A robot's upper arm is bolted together at a flange. Four M10 screws of class 12.9 in a row, at about 50 kN each, press on a cast aluminium flange that yields near 200 MPa. This part goes under their heads.

- Screws: 41 mm pitch, in 11 mm holes; heads 16 mm across.
- Seat: a flat ledge 23 mm wide. One long side is a wall, 11 mm from the screws' line; the other is the flange's outer edge, 12 mm from the line.
- The ledge is about 179 mm long with the screws centred on it; its outer corners are rounded by 22 mm.
- The screws have about 5 mm of length to spare.

Keep the pressure on the aluminium under 150 MPa. Painted surroundings, indoors. There are two rows on each robot, so 600 a year.

Bare heads would press on a ring between 16 and 11 mm, only 106 mm². That is 50,000/106 = 470 MPa, far above what the aluminium takes.

One strip, 20 × 145 mm, lies under all four heads. If the load spreads at 45° through its 5 mm, each of the two inner heads bears on about 370 mm² of aluminium, at 135 MPa. The strip's ends cut the spread short under the two end heads, which bear on about 340 mm² each, at 147 MPa: only just under the limit. The 20 mm width leaves 1 mm to the wall and 2 mm to the flange's edge. The length carries 11 mm past each end screw and stays clear of the flange's rounded corners.

S355 is stronger than common mild plate under the heads. The 5 mm thickness uses the screws' spare length. The strip is flat with rounded corners, so laser cutting finishes its shape, holes included, and it is then tumbled. It goes in bare, and is painted in place once the screws are tight: paint under the heads or under the strip would creep and let the screws slacken.

CAD program (CadQuery, mm):

```python
"""Collar strip. Spreads the pull of four collar bolts over the aluminium."""

import cadquery as cq

CLEAR = {3: 3.4, 4: 4.5, 5: 5.5, 6: 6.6, 8: 9, 10: 11, 12: 13.5, 16: 17.5, 20: 22}
COLLAR_BOLTS = [(y, z) for y in (-95, 95) for z in (32, 73, 114, 155)]
STRIP = (20, 145, 5)

STRIP_Z = (COLLAR_BOLTS[0][1] + COLLAR_BOLTS[-1][1]) / 2

strip = cq.Workplane("XY").box(*STRIP, centered=(True, True, False)).edges("|Z").fillet(6)
holes = (
    cq.Workplane("XY")
    .pushPoints([(0, z - STRIP_Z) for y, z in COLLAR_BOLTS if y > 0])
    .circle(CLEAR[10] / 2)
    .extrude(STRIP[2])
)

result = strip.cut(holes)
```
